Inside a wheel drive, this gear idles on an 8 mm axle and passes up to 4 N m, at about 1,500 rpm, from an upper gear train to a lower one. Measured up from its lower end, a hardened ring gear with a 26.00 mm bore, 37 mm across its tooth roots, must turn with it from 0 to 8 mm, and a 42-tooth idler (module 1.25, profile shift -0.3) meshes from 11 to 19 mm with its axis 56.25 mm away. It runs on two flanged bearings, 8 x 16 x 5 mm with 1.1 mm flanges, between an axle shoulder at -1.1 mm and a clip at 20.1 mm; the drive is greased but open, and eight are made a year.

A 56.25 mm centre distance with a 42-tooth idler gives 48 teeth, shifted +0.3. They are hobbed in 7075 and hard-anodised, since this wheel is 63 mm across and would be heavy in steel. The hub and the whole bore are masked from the anodising: a usual 0.05 mm coat would add about 0.05 mm to the hub's diameter and take as much off the seats', which would spoil the fits below.

The ring gear stays a separate piece because a hob cutting it in place would run into the larger wheel only 3 mm above. It is pressed onto a 26.05 mm hub, 0.05 mm tight, against a 30 mm shoulder that also sets the gap between the two sets of teeth.

Each end of the bore seats one bearing, with its flange outside against the gear's end face and its inner ring against the axle's shoulder or clip. The upper seat is 15.99 mm, a light press. The lower one lies under the ring, which squeezes the hub, so it is turned to 16.025 mm. With the ring fitted first, it should close to the same 15.99 mm. The 5 mm hub wall leaves room for both fits.

The model, in CadQuery:

```python
"""Double gear. The smaller wheel is a ring pressed onto its hub, so that the hob runs out of both.
Drawn at its height in the drive: the lower end lies at z = 121."""

import math
import cadquery as cq


def polar(radius, angle):
    return radius * math.cos(math.radians(angle)), radius * math.sin(math.radians(angle))


LEAD_IN = 0.4
BEARINGS = {"F686": (6, 13, 5, 15, 1.1), "F688": (8, 16, 5, 18, 1.1), "F6800": (10, 19, 5, 21, 1), "F6901": (12, 24, 6, 26.5, 1.5), "F6001": (12, 28, 8, 30.5, 1.5),
            "F6804": (20, 32, 7, 35, 1.5), "3804": (20, 32, 10, 32, 1.5)}
SEAT = {name: round(sizes[1] - 0.01, 2) for name, sizes in BEARINGS.items()}  # a light press
GEAR_W = 8
FINE = 1.25
SHIFT = 0.3
SECOND_Z = 121
FIRST_Z = 132
FIRST_TOP = FIRST_Z + GEAR_W
DOUBLE_TEETH = (48, 28)


def turned(outline):
    """A solid turned about z from its outline (r, z)."""
    profile = [(0, outline[0][1]), *outline, (0, outline[-1][1])]
    return cq.Workplane("XZ").polyline(profile).close().revolve(360, (0, 0, 0), (0, 1, 0))


def tip_diameter(module, teeth, shift=0):
    return module * (teeth + 2 + 2 * shift)


BACKLASH = 0.08  # off each gear's tooth


def gear_outline(workplane, module, teeth, shift=0):
    """Involute teeth of 20 degrees, one of them on +x."""
    pitch, pressure = module * teeth / 2, math.radians(20)
    base, tip, root = pitch * math.cos(pressure), tip_diameter(module, teeth, shift) / 2, pitch - module * (1.25 - shift)

    def half(r):
        roll = math.acos(min(base / r, 1))
        thick = module * (math.pi / 2 + 2 * shift * math.tan(pressure)) - BACKLASH
        return math.degrees(thick / (2 * pitch) + math.tan(pressure) - pressure - math.tan(roll) + roll)

    low, middle, step = root + 0.3 * module, (root + tip) / 2 + 0.15 * module, 360 / teeth
    outline = workplane.moveTo(*polar(low, -half(low)))
    for a in (k * step for k in range(teeth)):
        outline = (
            outline
            .threePointArc(polar(middle, a - half(middle)), polar(tip, a - half(tip)))
            .threePointArc(polar(tip, a), polar(tip, a + half(tip)))
            .threePointArc(polar(middle, a + half(middle)), polar(low, a + half(low)))
            .threePointArc(polar(root, a + step / 2), polar(low, a + step - half(low)))
        )
    return outline.close()


DOUBLE_GEAR = (FINE, DOUBLE_TEETH[0], SHIFT)
DOUBLE_HUB_D = 26
DOUBLE_GEAR_BLANK = [((DOUBLE_HUB_D + 0.05) / 2, SECOND_Z), ((DOUBLE_HUB_D + 0.05) / 2, SECOND_Z + GEAR_W),
                     (30 / 2, SECOND_Z + GEAR_W), (30 / 2, FIRST_Z)]
RING_CLOSURE = 0.035  # the lower seat is turned this much wider: the ring goes on first, and closes it to the same light press as the upper one
LOWER_SEAT_R, UPPER_SEAT_R = (SEAT["F688"] + RING_CLOSURE) / 2, SEAT["F688"] / 2
DOUBLE_GEAR_BORE = [(LOWER_SEAT_R + LEAD_IN, SECOND_Z), (LOWER_SEAT_R, SECOND_Z + LEAD_IN), (LOWER_SEAT_R, SECOND_Z + GEAR_W),
                    (UPPER_SEAT_R, FIRST_Z), (UPPER_SEAT_R, FIRST_TOP - LEAD_IN), (UPPER_SEAT_R + LEAD_IN, FIRST_TOP)]

wheel = gear_outline(cq.Workplane("XY", origin=(0, 0, FIRST_Z)), *DOUBLE_GEAR).extrude(GEAR_W)

result = turned(DOUBLE_GEAR_BLANK).union(wheel).cut(turned(DOUBLE_GEAR_BORE))
```
